A drone's landing leg, a carbon tube 18 mm across, is held to the belly by this piece, which must grip it without drilling it. Measure outward from the body's centre line and up from the underside of its bottom plate. Two M5 screws enter the frame at 68 and 88 mm out. The plate ends at 100 mm, and from there the belly rises from (103, 2) to (117.5, 18). The tube leans 20.7 degrees from upright, its lower end outward. Its top 25 mm can be gripped, with the axis running from (114.9, -23) to (106.1, 0.4). Landing pushes up with 590 N at the skid, at (257, -399), which bends the tube with 84 N m where it enters. It lives outdoors, and 120 are needed a year.

With only 25 mm of grip, 84 N m presses on the bore with about 1.5 x 84 / 0.025 = 5 kN at each end. That calls for a solid metal block, so it is milled from 7075-T6, 24 mm wide, with its whole side profile cut in one set-up. It is then anodised, since bare aluminium corrodes outdoors where it touches carbon.

The bore is 18.1 mm and is slit on its outer side. Two M3 screws through a 12 mm lug draw the 1.5 mm slit together and squeeze the tube, chiefly near the mouth: the bore's closed top ties the two halves together, so the upper screw adds little.

The foot lies flat under the plate. It is 8 mm thick at the inner screw and ramps to 13 mm at the outer one, where the moment is larger; that screw is sunk in a 10 mm counterbore. A cheek follows the belly's slope. The heel is the weak spot: I estimate about 330 MPa there in the landing, which has to be tested.

The part in CadQuery (millimetres):

```python
"""Leg socket. The origin is on the tube's axis at the mouth of the bore, with Z up the tube and X outward; heights such as FLOOR_Z count from 413 mm below the plate's underside."""

import math
import cadquery as cq

CLEAR = {2: 2.4, 2.5: 2.9, 3: 3.4, 4: 4.5, 5: 5.5}  # clearance holes
CLAMP_GAP = 0.1
PLATE_T = 2
FLOOR_Z = 415  # top of the bottom plate
PLATE_X = 100
BULKHEAD_X = (68, 88)
BODY_X = 117.5
CHINE_Z = 431
SKID_X = 257
SKID_Z = 14
LEG_LEAN = 20.7
LEG_D = 18
LEG_MOUTH, LEG_GRIP = 402, 25  # from the skid up the leg, and the length in the socket
LEG_SOCKET_W, LEG_LUG_W, LEG_LUG_U, LEG_SCREW_U, LEG_SCREW_S, LEG_SLIT, LEG_FOOT_T = 24, 12, (11.5, 20.5), 16, (10, 23), 1.5, 8
LEG_HEEL_T, LEG_HEEL_X, LEG_HEEL_BORE = 13, (76, 82), 10  # the foot ramps down to a heel, in which the outer screw is sunk

LEAN_SIN, LEAN_COS = math.sin(math.radians(LEG_LEAN)), math.cos(math.radians(LEG_LEAN))


def in_socket(x, z):
    """A point of the product, as (x, z) of the right leg socket."""
    dx, dz = x - SKID_X, z - SKID_Z
    return dx * LEAN_COS + dz * LEAN_SIN, dz * LEAN_COS - dx * LEAN_SIN - LEG_MOUTH


UNDER_Z = FLOOR_Z - PLATE_T
LEG_BORE = LEG_D + CLAMP_GAP
LEG_UPRIGHT = (LEAN_SIN, 0, LEAN_COS)


def leg_socket_side():
    """The socket from the front: a foot with a deep heel under the plate, a cheek along the belly, and the clamp's lug."""
    inner, (outer, lug) = -LEG_LUG_U[0], LEG_LUG_U
    toe, instep = (in_socket(x, UNDER_Z - LEG_FOOT_T) for x in (BULKHEAD_X[0] - 6, LEG_HEEL_X[0]))
    heel = in_socket(LEG_HEEL_X[1], UNDER_Z - LEG_HEEL_T)
    crook = (inner, heel[1] - (inner - heel[0]) * math.tan(math.radians(LEG_LEAN)))
    knee = in_socket(PLATE_X + 2.5, UNDER_Z)
    points = [(inner, 0), (outer, 0), (lug, 5), (lug, 29), in_socket(BODY_X - 2.5, CHINE_Z - 4), knee, in_socket(BULKHEAD_X[0] - 6, UNDER_Z), toe, instep, heel, crook]
    return (
        cq.Workplane("XZ")
        .polyline(points).close()
        .extrude(LEG_SOCKET_W / 2, both=True)
        .edges("|Y")
        .filter(lambda e: any(math.dist((e.Center().x, e.Center().z), p) < 0.01 for p in (knee, instep, crook)))
        .fillet(4.2)
        .edges("|Y").edges(">X")
        .fillet(3)
    )


beside_lug = (
    cq.Workplane("XY")
    .box(30 - LEG_LUG_U[0], LEG_SOCKET_W, 55, centered=False)
    .translate((LEG_LUG_U[0], LEG_LUG_W / 2, -5))
)
slit = (
    cq.Workplane("XY")
    .box(30 - (LEG_D / 2 - 2), LEG_SLIT, 55, centered=(False, True, False))
    .translate((LEG_D / 2 - 2, 0, -5))
)
bore = cq.Workplane("XY").circle(LEG_BORE / 2).extrude(LEG_GRIP)

# the clamp's screws: clearance on one side of the slit, thread on the other
lug_screws = [(LEG_SCREW_U, s) for s in LEG_SCREW_S]
lug_clearance = cq.Workplane("XZ").pushPoints(lug_screws).circle(CLEAR[3] / 2).extrude(LEG_LUG_W / 2)
lug_thread = cq.Workplane("XZ").pushPoints(lug_screws).circle(3 / 2).extrude(-LEG_LUG_W / 2 - LEG_SLIT / 2)

# the underside of the foot, with the product's x along it
foot_x, foot_z = in_socket(0, UNDER_Z - LEG_FOOT_T)
foot = cq.Plane(origin=(foot_x, 0, foot_z), xDir=(LEAN_COS, 0, -LEAN_SIN), normal=LEG_UPRIGHT)
foot_holes = cq.Workplane(foot).pushPoints([(x, 0) for x in BULKHEAD_X]).circle(CLEAR[5] / 2).extrude(LEG_FOOT_T + 1)
heel_bore = cq.Workplane(foot).center(BULKHEAD_X[1], 0).circle(LEG_HEEL_BORE / 2).extrude(-LEG_HEEL_T)  # counterbore for the outer screw

result = (
    leg_socket_side()
    .cut(beside_lug)
    .cut(beside_lug.mirror("XZ"))
    .cut(slit)
    .cut(bore)
    .cut(foot_holes)
    .cut(lug_clearance)
    .cut(lug_thread)
    .cut(heel_bore)
)
```
